A gripper's two jaws must open and close together. Each hangs on one of these parts, which both turns and carries it. Yearly need: 20.

Along the axis, zero is the jaw's middle. The jaw is nylon, 27 mm long, with a 5.2 mm square hole. Walls stand from 13.8 to 16.8 mm on both sides: one has a reamed 10 mm bore, the other a 4.2 mm bore. Beyond the 10 mm bore a brass driving gear, module 1, 28 teeth, runs from 17 to 22.5 mm, its axis 24 mm away. A cover plate closes that side at 23.5 mm. The second part of this kind is identical and turns on an axis 20 mm away, the opposite way.

The driving gear stalls at 2 N m, and a stone can put all of the torque on one jaw. The part goes in from the cover's side once the jaw is in place. Movement is 28 degrees, back and forth, in a closed but damp and salty chamber.

Axes 20 and 24 mm apart, with a 28-tooth module 1 driver, fix 20 teeth. What remains open is how the gear holds the jaw. A separate gear pinned to a shaft adds a joint that can loosen, so I make gear, journals and square in one piece.

C360 brass turns and hobs easily and doesn't rust. Blank and journals are turned in one chucking, so they run true; then the square is milled and the teeth are hobbed.

The diameters step down along the way in: a 9.95 mm journal, the 5 mm square, then a 3.95 mm journal. The stem slides through wall, jaw and far wall, and the gear stays outside.

At stall the driver pushes with 2 N m over 14 mm, 143 N, which bends the teeth to about 80 MPa. A jammed jaw puts 1.4 N m through the square: 55 MPa in the brass and about 6 MPa on the nylon.

The teeth stand a quarter pitch, 4.5 degrees, off the square. Two like parts then mesh with both jaws level.

CAD program (CadQuery, mm):

```python
"""Jaw gear."""

import math
import cadquery as cq

PLAY = 0.2  # round a printed piece
SLIP = 0.05
MODULE = 1
JAW_TEETH = 20
BACKLASH = 0.2
GEAR_X = (17, 22.5)
WALL_X = (13.8, 16.8)
JOURNALS, JAW_SQUARE, JAW_GEAR_T = (10, 4), 5, 6  # each jaw gear is one piece with its shaft
MESH_TURN = 90 / JAW_TEETH  # teeth stand a quarter pitch off the square, so that two like gears mesh


def boss(z, d, length):
    return cq.Workplane("XY", origin=(0, 0, z)).circle(d / 2).extrude(length)


def gear_face(teeth, z):
    """Involute teeth of 20 degrees, the first on the x axis."""
    pitch = MODULE * teeth / 2
    root, base, tip = pitch - 1.25 * MODULE, pitch * math.cos(math.radians(20)), pitch + MODULE
    involute = lambda r: math.tan(math.acos(base / r)) - math.acos(base / r)
    half = lambda r: (math.pi * MODULE - BACKLASH) / 4 / pitch + involute(pitch) - involute(max(r, base))
    face = cq.Workplane("XY", origin=(0, 0, z))
    for k in range(teeth):
        middle = k * math.tau / teeth
        a, b = (
            [(r * math.cos(middle + v * half(r)), r * math.sin(middle + v * half(r))) for r in (root, base, pitch, tip)]
            for v in (-1, 1)
        )
        face = face.lineTo(*a[0]) if k else face.moveTo(*a[0])
        face = (
            face.lineTo(*a[1])
            .threePointArc(a[2], a[3])
            .lineTo(*b[3])
            .threePointArc(b[2], b[1])
            .lineTo(*b[0])
        )
    return face.close()


SQUARE_HALF = WALL_X[0] - PLAY

square = (
    cq.Workplane("XY")
    .box(JAW_SQUARE, JAW_SQUARE, 2 * SQUARE_HALF)
    .rotate((0, 0, 0), (0, 0, 1), -MESH_TURN)
)

gear = (
    gear_face(JAW_TEETH, GEAR_X[0])
    .extrude(JAW_GEAR_T)
    .union(boss(SQUARE_HALF, JOURNALS[0] - SLIP, GEAR_X[0] - SQUARE_HALF))
    .union(square)
    .union(boss(-GEAR_X[0], JOURNALS[1] - SLIP, GEAR_X[0] - SQUARE_HALF))
    .faces("<Z")
    .edges()
    .chamfer(0.3)
)

result = gear
```
